The front bay of an unmanned aircraft opens upward for batteries and instruments. This lid closes it and forms the body's upper surface.

- Datum: the hull's rim, a plane that rises 9° toward the tail; x runs aft.
- Outside half width at the rim, and crown height above it: 131 and 175 mm at x 160; 169 and 188 at x 380; 180 and 122 at x 670; 182 and 76 at x 820.
- The nose cap's edge crosses at x 159.3 at the rim and bows 32 mm forward in the middle, seen square to the rim. The rear shell begins at x 820.
- Bonded inside: a 3 mm rail along each lower edge, two stiffening hoops, and a tongue amid the front edge that slips under the nose cap.
- An M4 latch screw passes each side at x 458, 35 mm above the rim.
- At x 784 a 10 mm magnet in each rail meets one in the hull's sill and holds the lid's rear corners down.
- Suction up to 160 N at 120 km/h; sun; -10 to 40 °C.
- Lifted off by hand before each flight. 100 a year.

The lid is large, curved both ways and lightly loaded, which suits a vacuum-formed sheet. ASA stands the sun, and one forming tool is affordable at 100 a year where an injection mould of this size is not.

I make it in one piece down to the rim, so no seam shows in its sides. The sides lean inward as they rise and let the shell off the tool. The wall is only 1.0 mm, because the rails hold its edges straight and the hoops hold its arch. Together they lead the 160 N of suction to the latches, the tongue and the magnets at the rear corners; behind the latches, only the magnets hold the lid down.

As drawn, the magnets aren't sure to do so. Of an even suction, 90 N acts behind the latches, centred 182 mm aft of them. If the lid gives at the latches, the magnets, 326 mm aft, must hold 90 x 182 / 326 = 50 N; two pairs of neodymium magnets, 10 mm wide and 3 mm thick, hold about 35 N. A quite stiff lid would ask only 18 N of them, but I don't rely on that with a 1.0 mm wall. Each rear corner therefore needs an M4 latch too, just ahead of its magnet, with a keeper on the sill and a third and fourth hole in the lid.

After forming, a router trims the ends. They stay 0.7 mm clear of the nose cap and the rear shell, and the lower edge stays 0.35 mm above the rim, so that the lid can tilt out without scraping paint. Two 4.5 mm holes pass the M4 latch screws with a little play.

The part in FreeCAD (millimetres):

```python
"""Payload cover. The finished solid's origin lies amid the hull's rim (the chine) at x 820: x runs aft along the rim, z upward and square to it.
POD and the other x and z values are the aircraft's own, with x level."""

import math
import FreeCAD as App
import Part
from FreeCAD import Vector

HANDS = (-1, 1)
GAP = 0.7  # at both ends of the payload cover; half of it along the chine
COVER_WALL = 1
WING_Z = 450  # chord plane, and the pod's parting behind the cover
CHINE_ANGLE = 9
NOSE_X = -20
COVER_X = 160
SEAM_X = 820
COVER_BOW = 32  # the cover's front edge runs this far forward at the crown
BELLY_Z = 268
CROWN_LEAN = 0.25
POD = [  # x, half width at WING_Z, lean of the side, bilge radius, belly, crown, fullness of the crown
    (-20, 43, 14, 5, 309, 326, 2.2),
    (-10, 65, 14, 14, 302, 356, 2.2),
    (20, 94, 14, 30, 288, 406, 2.3),
    (80, 127, 14, 42, 275, 468, 2.4),
    (160, 157, 14, 45, 269, 520, 2.4),
    (260, 178, 14, 45, BELLY_Z, 553, 2.4),
    (380, 188, 15, 45, BELLY_Z, 568, 2.4),
    (520, 192, 17, 45, BELLY_Z, 565, 2.4),
    (670, 189, 20, 45, BELLY_Z, 548, 2.4),
    (820, 182, 21, 45, BELLY_Z, 526, 2.3),
    (1000, 175, 21, 45, BELLY_Z, 522, 2.0),
    (1200, 165, 20, 45, BELLY_Z, 518, 2.0),
    (1290, 144, 16, 52, BELLY_Z, 515, 2.1),
    (1380, 114, 9, 68, 288, 511, 2.2),
    (1455, 99, 4, 85, 312, 507, 2.3),
    (1500, 92, 3, 85, 324, 504, 2.3),
]
LATCH_X = 458
LATCH_ANGLE = 7.5
LATCH_DROP = 13
CHINE = App.Placement(Vector(SEAM_X, 0, WING_Z), App.Rotation(Vector(0, 1, 0), -CHINE_ANGLE))
X = Vector(1, 0, 0)
Z = Vector(0, 0, 1)


def tan(degrees):
    return math.tan(math.radians(degrees))


def steps(a, b, count):
    return [a + (b - a) * k / count for k in range(count + 1)]


def closed(edge):
    return Part.Wire([edge, Part.makeLine(edge.lastVertex().Point, edge.firstVertex().Point)])


def spline(points):
    curve = Part.BSplineCurve()
    curve.interpolate(Points=points, Parameters=[float(k) for k in range(len(points))])
    return curve.toShape()


def table(rows, x):
    """The row at x, on curves that pass through the given rows and never overshoot them."""
    k = min(max(sum(r[0] <= x for r in rows) - 1, 0), len(rows) - 2)
    rate = lambda i, c: (rows[i + 1][c] - rows[i][c]) / (rows[i + 1][0] - rows[i][0])

    def slope(i, c):
        p, q = rate(max(i - 1, 0), c), rate(min(i, len(rows) - 2), c)
        return 2 * p * q / (p + q) if p * q > 0 else 0
    h = rows[k + 1][0] - rows[k][0]
    t = (x - rows[k][0]) / h
    return [(1 + 2 * t) * (1 - t) ** 2 * rows[k][c] + t * t * (3 - 2 * t) * rows[k + 1][c]
            + h * t * (1 - t) * ((1 - t) * slope(k, c) - t * slope(k + 1, c)) for c in range(1, len(rows[0]))]


def sunk(surface, s, t, depth, axis):
    """The point that lies depth beneath surface(s, t), in the section at s."""
    inward = axis.cross(surface(s, t + 1e-4) - surface(s, t - 1e-4)).normalize()
    growth = (surface(s + 0.5, t) - surface(s - 0.5, t)).dot(inward)
    return surface(s, t) + inward * (depth * math.hypot(1, growth))


def chine_z(x):
    return WING_Z + (x - SEAM_X) * tan(CHINE_ANGLE)


def side_y(x, z):
    half, lean = table(POD, x)[:2]
    return half - (WING_Z - z) * tan(lean)


def crown_point(x, angle):
    """The pod's upper skin: angle runs from the right chine (0) over the top to the left (pi)."""
    mid = chine_z(x)
    top, power = table(POD, x)[4:]
    c, s = math.cos(angle), math.sin(angle)
    reach = (abs(c) ** power + abs(s) ** power) ** (-1 / power)
    return Vector(x, (side_y(x, mid) - CROWN_LEAN * (top - mid) * reach * s) * reach * c, mid + (top - mid) * reach * s)


def crown_at(x, angle):
    """A point on the upper skin, and the way out there."""
    p = lambda dx, da: crown_point(x + dx, math.radians(angle + da))
    return p(0, 0), (p(0, 0.1) - p(0, -0.1)).cross(p(0.5, 0) - p(-0.5, 0)).normalize()


def crown_points(x, depth):
    under = min(5 / (table(POD, x)[4] - chine_z(x)), 0.3)
    return [sunk(crown_point, x, a, depth, X) for a in steps(-under, math.pi + under, 20)]


def stations(a, b, pitch):
    """Sections from a to b, closer toward the nose."""
    root = lambda x: math.sqrt(x - NOSE_X + 8)
    count = max(round(2 * root(b) * (root(b) - root(a)) / pitch), 6)
    return [r * r + NOSE_X - 8 for r in steps(root(a), root(b), count)]


def crown_body(a, b, depth, pitch=40):
    sections = [closed(spline(crown_points(x, depth))) for x in stations(a, b, pitch)]
    return Part.makeLoft(sections, True, False, False, 8)


def cover_edges():
    """The cover's front and rear edges in the chine's plane."""
    front = (COVER_X - SEAM_X) / math.cos(math.radians(CHINE_ANGLE))
    half = side_y(COVER_X, chine_z(COVER_X))
    sag = lambda y: front - COVER_BOW * (1 - (y / half) ** 2)
    seam = [CHINE.inverse().multVec(crown_point(SEAM_X, a)) for a in steps(0, math.pi, 16)]
    seam = [Vector(p.x - GAP, p.y, 0) for p in seam]
    ears = [Vector(seam[0].x - 8, hand * (seam[0].y + 14), 0) for hand in (1, -1)]
    rear = Part.BSplineCurve()
    rear.interpolate([ears[0], *seam, ears[1]])
    return Part.Arc(*(Vector(sag(y), y, 0) for y in (-half - 14, 0, half + 14))).toShape(), rear.toShape()


def cover_plan():
    front, rear = cover_edges()
    wide = lambda p: Vector(p.x, math.copysign(260, p.y), 0)
    sides = []
    for a, b in ((front, rear), (rear, front)):
        start, end = a.lastVertex().Point, b.firstVertex().Point
        sides.append(Part.makePolygon([start, wide(start), wide(end), end]))
    right, left = sides
    return Part.Face(Part.Wire([front, *right.Edges, rear, *left.Edges]))


def latch_at(hand):
    """The place of a latch's screw on the cover, and the way out there."""
    point, out = crown_at(LATCH_X, 90 - hand * (90 - LATCH_ANGLE))
    up = out.cross(Z.cross(out)).normalize()
    return point + up * LATCH_DROP, out


def make_payload_cover():
    cover = crown_body(60, SEAM_X + 40, 0).cut(crown_body(60, SEAM_X + 40, COVER_WALL))
    for hand in HANDS:
        point, out = latch_at(hand)
        cover = cover.cut(Part.makeCylinder(2.25, 10, point - out * 5, out))
    cover = cover.transformed(CHINE.inverse().toMatrix())
    plan = cover_plan().translated(Vector(0, 0, GAP / 2))
    return cover.common(plan.extrude(Vector(0, 0, 300)))


result = make_payload_cover()
Part.show(result)
```
